Wanted: an anchor for the toe strap that keeps a boot on the sole of a walking exoskeleton. One stands on each side of the forefoot.

- It mounts on the vertical side of a nylon sole plate, where one M3 threaded insert sits 10 above the floor. This is the datum.
- The strap is 25 mm webbing, held by two 4 mm rivets at 26 and 34 from the datum, on a line that leans about 28° forward. The exact lean depends on how the strap lies over the boot.
- Pull: 100 N along that line, and 30 N outward at the middle of the rivets.
- It must stay at least 3 clear of the floor.
- Forty a year, for gravel and dust.

The lean isn't known exactly, and there is a single thread. A flat lug on one screw can be turned to the strap's line before it is tightened.

The outward pull decides the thickness. At the screw hole the lug is 12 wide, 8.6 of it solid. With 2 mm plate, 30 N x 30 mm over 5.7 mm³ gives 157 MPa. At 1 mm it would be 628, beyond the yield of 7075-T6. The 100 N along the lug adds only 6 MPa.

The outline is a teardrop: a 6 mm radius around the screw, which stays 4 above the floor, and a 10 mm radius at the strap, where two rivets need metal around them. There are no corners to catch on gravel. Outline and holes are laser-cut in one pass, with no tool to make for forty a year.

CAD program (CadQuery, mm):

```python
"""Toe lug."""

import math
import cadquery as cq

CLEARANCE = {3: 3.4, 4: 4.5, 5: 5.5, 6: 6.6}  # ISO 273 medium
TOE_LUG_T = 2
TOE_LUG_L = 30
TOE_RIVETS = (-4, 4)


def polar(radius, angle):
    return radius * math.cos(math.radians(angle)), radius * math.sin(math.radians(angle))


def teardrop(radius, length, tip):
    """Two circles, at the origin and at length along y, and their tangents."""
    lean = math.degrees(math.asin((radius - tip) / length))
    (x0, y0), (x1, y1) = polar(radius, lean), polar(tip, lean)
    y1 += length
    return (
        cq.Workplane("XY")
        .moveTo(-x0, y0)
        .threePointArc((0, -radius), (x0, y0))
        .lineTo(x1, y1)
        .threePointArc((0, length + tip), (-x1, y1))
        .close()
    )


CENTRE = [(0, 0)]

lug = (
    teardrop(6, TOE_LUG_L, 10)
    .extrude(TOE_LUG_T)
    .faces(">Z")
    .workplane(origin=(0, 0, TOE_LUG_T))
    .pushPoints(CENTRE)
    .hole(CLEARANCE[3])
    .faces(">Z")
    .workplane(origin=(0, 0, TOE_LUG_T))
    .pushPoints([(0, TOE_LUG_L + y) for y in TOE_RIVETS])
    .hole(4.1)
)

result = lug
```
